Please design the M3 screw (0.5 mm pitch) that works a rising-cage wire clamp. It is tightened to 0.5 N·m from above, and may see a 60 N push from the driver.

Heights are from the top of a fixed brass bar, on which the screw's tip stands.

- **Cage:** its tapped roof is 1.84 mm thick. The roof's underside travels from 0.15 mm, fully open, to 4.65 mm, shut. The cage cannot turn.
- **Housing:** a plastic pocket 5.2 × 6.2 mm surrounds the screw. It ends at 10.9 mm under a lip with a 3.7 mm hole for the driver. The screw must not escape through that hole.

When a fitter keeps undoing the screw, it must not drive the cage against the bar and force the bar out. It must also start again without help. The cabinet is dry and indoors. A year's build takes 60,000.

The shut cage's roof reaches 4.65 + 1.84 = 6.5 mm, so the head must stay above that. I make the shank 7.5 mm long. A 2 mm head then floats 1.4 mm below the lip. Its 4.8 mm diameter fits the pocket but cannot pass the 3.7 mm hole.

The last 1 mm is a plain point of 2.3 mm diameter. Fully undone, the head rests against the lip and the thread starts 1.4 + 1 = 2.4 mm above the bar. The open cage's roof ends at 0.15 + 1.84 = 2.0 mm, so the thread runs out first and the screw spins freely. Threaded to its tip, it would still drive the cage. The point stays in the hole and guides the restart.

Cold heading and thread rolling suit 60,000 a year. At 0.5 N·m the force is about 830 N, or 200 MPa on the point, which hardened 23MnB4 carries easily. Zinc plating protects it. The slot is 0.7 mm wide and 0.9 mm deep.

CAD program (FreeCAD, mm):

```python
"""Terminal screw. z = 0 is the underside of its head, 7.5 mm above the bar when the tip stands on it."""

import FreeCAD as App
import Part
from FreeCAD import Vector

SCREW_D = 3
SCREW_L = 7.5
DOG_D, DOG_L = 2.3, 1  # fully undone, the thread runs out of the cage and this plain point stays in it
HEAD_D, HEAD_H, HEAD_EDGE, SLOT_W, SLOT_H = 4.8, 2, 0.3, 0.7, 0.9

head = Part.makeCylinder(HEAD_D / 2, HEAD_H)
head = head.makeFillet(HEAD_EDGE, [e for e in head.Edges if e.CenterOfMass.z > HEAD_H - 0.01])

shank_l = SCREW_L - DOG_L
shank = Part.makeCylinder(SCREW_D / 2, shank_l, Vector(0, 0, -shank_l))
shank = shank.makeChamfer(SCREW_D / 10, [e for e in shank.Edges if e.CenterOfMass.z < -shank_l + 0.01])

dog = Part.makeCylinder(DOG_D / 2, SCREW_L, Vector(0, 0, -SCREW_L))
slot = Part.makeBox(2 * HEAD_D, SLOT_W, 2 * SLOT_H, Vector(-HEAD_D, -SLOT_W / 2, HEAD_H - SLOT_H))

screw = head.multiFuse([shank, dog]).removeSplitter()
result = screw.cut(slot)
Part.show(result)
```
